- Holds the upper end of the spring that presses a robot's drive wheel down, and stops the wheel's rise softly.
- Datum: chassis top, on the part's own axis.
- Swing arm: 10 mm thick, its top 11.5 mm up in normal running, with a 10 mm hole round the axis. Its pivot is 59 mm to one side; the tyre's middle is 129.5 mm from the pivot.
- Spring: 19 mm outside, 2 mm wire, standing on the arm, 18 mm long when fitted, 70 N.
- Rubber stop ring: 8 x 14 x 2 mm, above the arm; it has to meet the arm when the tyre has risen 2.5 mm.
- Chassis: 5 mm plate with an M4 nut on the axis.
- Force: 100 N under the tyre at full rise, which is 220 N upward on the part.
- Two per robot, 6,000 a year.

Everything about this part is round and on one axis, so it is turned from aluminium bar in one set-up and parted off.

The foot is 7.8 mm in diameter and passes through the arm's 10 mm hole with 1.1 mm all round, enough for the arm's small swing. At 14.8 mm a shoulder carries the rubber ring. The ring's lower face is then 1.3 mm above the arm. The arm meets it first at its outer edge, 66 mm from the pivot, when the tyre has risen 1.3 x 129.5 / 66 = 2.5 mm.

Above the shoulder, a 14.4 mm guide fits the spring's 15 mm inside. A 20 mm head, 3 mm thick, seats the spring at 29.5 mm.

One long M4 screw runs through a 4.3 mm bore into the chassis. The 220 N pull it with about 25 MPa, so the post itself needs no thread.

CAD program (FreeCAD, mm):

```python
"""Spring post."""

import FreeCAD as App
import Part
from FreeCAD import Vector

WHEEL_D = 74
AXLE_Z = WHEEL_D / 2
CLAMP_GAP = 1
BUMP_GAP = 1.3
BUFFER = (8, 14, 2)
SPRING_D = 19
SPRING_L = 18
SPRING_HEAD_T = 3
SWING_TOP_Z = AXLE_Z - CLAMP_GAP / 2
CHASSIS_Z = 20
CHASSIS_T = 5
BASE_Z = CHASSIS_Z + CHASSIS_T


def turned(profile):
    """A piece revolved about z from (radius, z) points."""
    points = [Vector(r, 0, z) for r, z in profile]
    face = Part.Face(Part.makePolygon(points + [points[0]]))
    return face.revolve(Vector(0, 0, 0), Vector(0, 0, 1), 360)


def spring_post_outline():
    """The foot, the shoulder that carries the buffer, the spring's guide and its seat."""
    foot, guide, head = BUFFER[0] / 2 - 0.1, BUFFER[1] / 2 + 0.2, SPRING_D / 2 + 0.5
    shoulder, seat = SWING_TOP_Z + BUMP_GAP + BUFFER[2] - BASE_Z, SWING_TOP_Z + SPRING_L - BASE_Z
    return [(foot - 0.2, 0), (foot, 0.2), (foot, shoulder), (guide - 0.3, shoulder), (guide, shoulder + 0.3), (guide, seat), (head, seat), (head, seat + SPRING_HEAD_T)]


outline = spring_post_outline()

result = turned([(2.15, 0), *outline, (2.15, outline[-1][1])])
Part.show(result)
```
